- Closes one end of the recessed air outlet at the top of a transformer case, so that no finger gets round the panel's end. It also carries a pin that the panel hangs on.
- Datum: the upright edge of the case opening, on the inner face of the side wall's flange. Depth runs inward from there; heights are above the floor.
- The flange is 1.5 mm steel, flat for 22 outward from the datum edge.
- The panel's end runs 1 mm inside the opening. It slopes in from height 610, stands upright at depth 62 from height 673, and its top lip reaches depth 75. The cover's underside is at 758.
- Pin: 5 mm, welded on at depth 65.5 and height 746, carrying 27 N.
- An M6 screw passes through at depth 24.5 and height 628.
- Four places, left and right, front and rear: 1,600 a year.

The job is a thin wall at right angles to the flange, so this is an angle with one bend: 1.5 mm DC01, laser cut and folded. That matches the flange for spot welding, and the two are powder coated together.

The short leg is 20, inside the flange's 22 flat. The long leg stands flush with the opening's edge, so it leaves the panel its 1 mm. It is 76 deep, just past the lip at 75, and leaves 8 of metal behind the pin.

The height is 152. With its top at 757, just under the cover, the lower end is at 605, below the start of the slope.

Left and right would normally need two hands. Here the angle is symmetrical about mid-height and has two 7.5 holes, 53 above and below the middle. Turned over, the same piece fits the other hand, and one hole always meets the screw.

The model, in build123d:

```python
"""Vent cheek. Angle, spot welded behind a side flange; a guide screw passes it either way up. Origin: the middle of its heel."""

from build123d import *

HEIGHT = 760
DEPTH = 565  # over the front and rear panels
SKIN_T = 1.5
BODY_D = DEPTH - 2 * SKIN_T  # over the flanges that the panels lie on
GUIDE_Y = 255
GUIDE_Z = 628
CHEEK_W, CHEEK_D, CHEEK_H = 20, 76, 152  # closes each end of the recess
CHEEK_Z = HEIGHT - 2 * SKIN_T - CHEEK_H / 2
SIDES = (-1, 1)


def bent(points, t, radius=None):
    """The section of a sheet t thick whose middle line runs through the points; the inner radius is t unless one, or a list of them, is given."""
    spots = [Vector(p) for p in points]
    ways = [(b - a).normalized() for a, b in zip(spots, spots[1:])]
    radii = radius if isinstance(radius, list) else [radius or t] * len(ways)
    setbacks = [0, *((r + t / 2) * (a - b).length / (a + b).length for r, a, b in zip(radii, ways, ways[1:])), 0]
    with BuildSketch() as section:
        with BuildLine():
            faces = []
            for side in SIDES:
                shifts = [Vector(-way.Y, way.X) * side * t / 2 for way in ways]
                flats = [Line(spots[n] + shifts[n] + way * setbacks[n], spots[n + 1] + shifts[n] - way * setbacks[n + 1]) for n, way in enumerate(ways)]
                for before, after in zip(flats, flats[1:]):
                    TangentArc(before @ 1, after @ 0, tangent=before % 1)
                faces.append(flats)
            Line(*[flats[0] @ 0 for flats in faces])
            Line(*[flats[-1] @ 1 for flats in faces])
        make_face()
    return section.sketch


PANEL_HOLE = 7.5

with BuildPart() as cheek:
    extrude(bent([(CHEEK_W, SKIN_T / 2), (SKIN_T / 2, SKIN_T / 2), (SKIN_T / 2, CHEEK_D)], SKIN_T), CHEEK_H / 2, both=True)
    with BuildSketch(Plane.YZ):
        with Locations(*[(BODY_D / 2 - SKIN_T - GUIDE_Y, side * (CHEEK_Z - GUIDE_Z)) for side in SIDES]):
            Circle(PANEL_HOLE / 2)
    extrude(amount=SKIN_T, mode=Mode.SUBTRACT)

result = cheek.part
```
